This plate closes the rear of an ion source's cylindrical body inside a vacuum chamber and hangs that body from its neck; 40 are needed a year. Measured forward from the shroud's rear edge, the 304L neck (190 mm outside, 184 bore) ends at 8, a 304L liner (400 outside, 1.5 wall) begins at 17, four 16 mm square posts tapped M6 begin at 18, and eight vented M5 screws, the first at 22.5°, come radially through the 407 bore shroud at 12; the posts' centres lie 172 out along 45°, 135°, 225° and 315°, then 11 counter-clockwise seen from the front. The plate carries up to 500 N acting at most 250 mm ahead of it, is baked at 150 °C with vacuum on both sides, and must let the body pump out without letting plasma through.

Neck and liner are 304L, so the plate is too, and both can be welded to it. It is a ring turned from a plate blank, then drilled.

The load is 500 × 250 = 125 N m. Round the neck that peaks at 125,000 / (π × 95²) = 4.4 N/mm. Over the 108 mm out to the shroud it bends the 10 mm left above the neck's seat to roughly 6 × 4.4 × 108 / 10² = 29 MPa, which is low. The 12 mm thickness also leaves the radial M5 threads 3.5 mm of metal behind and 2.5 in front, under the liner's groove.

A step 2 deep centres the neck, and a groove 1 deep holds the liner round while it is welded. The 406.4 outside leaves 0.3 all round in the shroud.

Gas leaves through 72 holes of 3 mm on a 280 circle. Together they open 510 mm², yet each is too narrow and deep for plasma to pass. Four 6.6 holes take the post screws.

The part in CadQuery (millimetres):

```python
"""Back plate. z = 0 is its rear face, 6 forward of the shroud's rear edge; +z points forward."""

from math import cos, radians, sin
import cadquery as cq

CLEAR = {4: 4.5, 5: 5.5, 6: 6.6}  # clearance holes
STATIONS = 8  # screws in each ring on the shroud
BETWEEN = 180 / STATIONS
BODY_D = 410
SHROUD_T = 1.5
INNER_D = BODY_D - 2 * SHROUD_T - 0.6  # the rings that the shroud is screwed to
BACK_T = 12
RIM_TAP = 10  # depth for the shroud screws
PUMP_HOLES, PUMP_D, PUMP_R = 72, 3, 140  # too narrow and deep for plasma to pass
NECK_D, NECK_T, NECK_SEAT = 190, 3, 2  # vacuum inside and out
LINER_D = 400
LINER_T = 1.5
LINER_SEAT = 1
POSTS = 4
POST_W = 16
POST_R = 172
COMB_T = 6


def angles(count, start=0):
    return [start + 360 * i / count for i in range(count)]


POST_ANGLES = [radians(a) for a in angles(POSTS, 180 / POSTS)]
POST_SIDE = (POST_W + COMB_T) / 2
POST_SCREWS = [
    (POST_R * cos(a) - POST_SIDE * sin(a), POST_R * sin(a) + POST_SIDE * cos(a)) for a in POST_ANGLES
]


def ring(outside, bore, height, bottom=0):
    return cq.Workplane("XY", origin=(0, 0, bottom)).circle(outside / 2).circle(bore / 2).extrude(height)


NECK_BORE = NECK_D - 2 * NECK_T
NECK_GROOVE = 2 * NECK_T + 0.4
LINER_MID = LINER_D - LINER_T
LINER_GROOVE = LINER_T + 0.6

plate = (
    ring(INNER_D, NECK_BORE, BACK_T)
    .cut(ring(NECK_BORE + NECK_GROOVE, NECK_BORE - NECK_GROOVE, NECK_SEAT))
    .cut(ring(LINER_MID + LINER_GROOVE, LINER_MID - LINER_GROOVE, LINER_SEAT, BACK_T - LINER_SEAT))
)

# post screws
plate = plate.cut(cq.Workplane("XY").pushPoints(POST_SCREWS).circle(CLEAR[6] / 2).extrude(BACK_T))

# pumping holes
plate = plate.cut(
    cq.Workplane("XY").polarArray(PUMP_R, 0, 360, PUMP_HOLES).circle(PUMP_D / 2).extrude(BACK_T)
)

rim_hole = (
    cq.Workplane("YZ", origin=(INNER_D / 2 - RIM_TAP, 0, BACK_T / 2)).circle(5 / 2).extrude(RIM_TAP)  # M5
)
for angle in angles(STATIONS, BETWEEN):
    plate = plate.cut(rim_hole.rotate((0, 0, 0), (0, 0, 1), angle))

result = plate
```
